- Covers the chain and sprocket on the outside of a driven wheel, to keep out fingers, straps and film.
- Datum: the wheel's axis and the end face of its bearings.
- The chain lies from 4 inboard to 9.4 outboard of that face and wraps the sprocket at a radius of 43.6. Its connecting link stands out another 3.3.
- The chain runs off to a small sprocket 105 away; that side must stay open.
- The guard seats on a spacer, 14 outboard of the face, and is clamped there by the axle's M8 end screw.
- The drive unit swivels in a tight space: the guard must stay within 123 of the swivel axis, which crosses the wheel axis 92 inboard of the datum face.
- It comes off at every tyre change.
- Make 1,200 a year.

A shallow tray fits the space: a flat face with walls that reach back over the chain. I cut it from 1.9 mm DC01, which folds easily, and bend five straight walls in place of a drawn round rim, so it needs no press tool.

The walls follow three sides of an octagon and two straight runs, and the end toward the small sprocket stays open. Their inner faces are 46 mm from the axis, which leaves 2.4 mm to the chain. They are 18.5 mm deep and cover its full width. The face lies 4.6 mm outside the chain, enough for the connecting link.

Each fold stops 1.5 mm short of its corners, so neighbouring bends do not tear. One 9 mm hole takes the axle screw, so the guard comes off with a single key. Only clamping keeps it from turning, and that screw has to be tightened properly.

CAD program (CadQuery, mm):

```python
"""Chain guard. A tray over the wheel's sprocket, open toward the pinion, which lies along x.

The wheel's axis is z, which points outboard. z = 0 is the seat on the spacer, 14 outboard of the bearings' end face.
"""

import math
import cadquery as cq

T2 = 1.9
CLEAR = {3: 3.4, 4: 4.5, 5: 5.5, 6: 6.6, 8: 9, 10: 11}  # clearance holes, ISO 273
SHELL_R = 2
GUARD_R = 44
GUARD_UP = 40
GUARD_DEEP = 18.5


def circle_of(d, count, start=45, at=(0, 0)):
    turns = [math.radians(start + 360 * k / count) for k in range(count)]
    return [(at[0] + d / 2 * math.cos(a), at[1] + d / 2 * math.sin(a)) for a in turns]


def flange(p, q, t, r, deep):
    """A flange folded down from the edge p to q of a plate on z = 0, to z = -deep."""
    way = (q - p).normalized()
    out = cq.Vector(way.y, -way.x, 0)
    s = math.sqrt(0.5)
    return (
        cq.Workplane(cq.Plane(origin=q, xDir=out, normal=way * -1))
        .moveTo(0, 0)
        .threePointArc((r * s, r * s - r), (r, -r))
        .lineTo(r, -deep)
        .lineTo(r + t, -deep)
        .lineTo(r + t, -r)
        .threePointArc(((r + t) * s, (r + t) * s - r), (0, t))
        .close()
        .extrude((q - p).Length)
    )


rim = [(GUARD_UP, GUARD_R), *circle_of(2 * GUARD_R / math.cos(math.pi / 8), 8, 112.5)[:4], (GUARD_UP, -GUARD_R)]
guard = (
    cq.Workplane("XY")
    .polyline(rim)
    .close()
    .moveTo(0, 0)
    .circle(CLEAR[8] / 2)
    .extrude(T2)
)
for a, b in zip(rim, rim[1:]):
    p, q = cq.Vector(*a, 0), cq.Vector(*b, 0)
    relief = (q - p).normalized() * 1.5
    guard = guard.union(flange(p + relief, q - relief, T2, SHELL_R, GUARD_DEEP))

result = guard
```
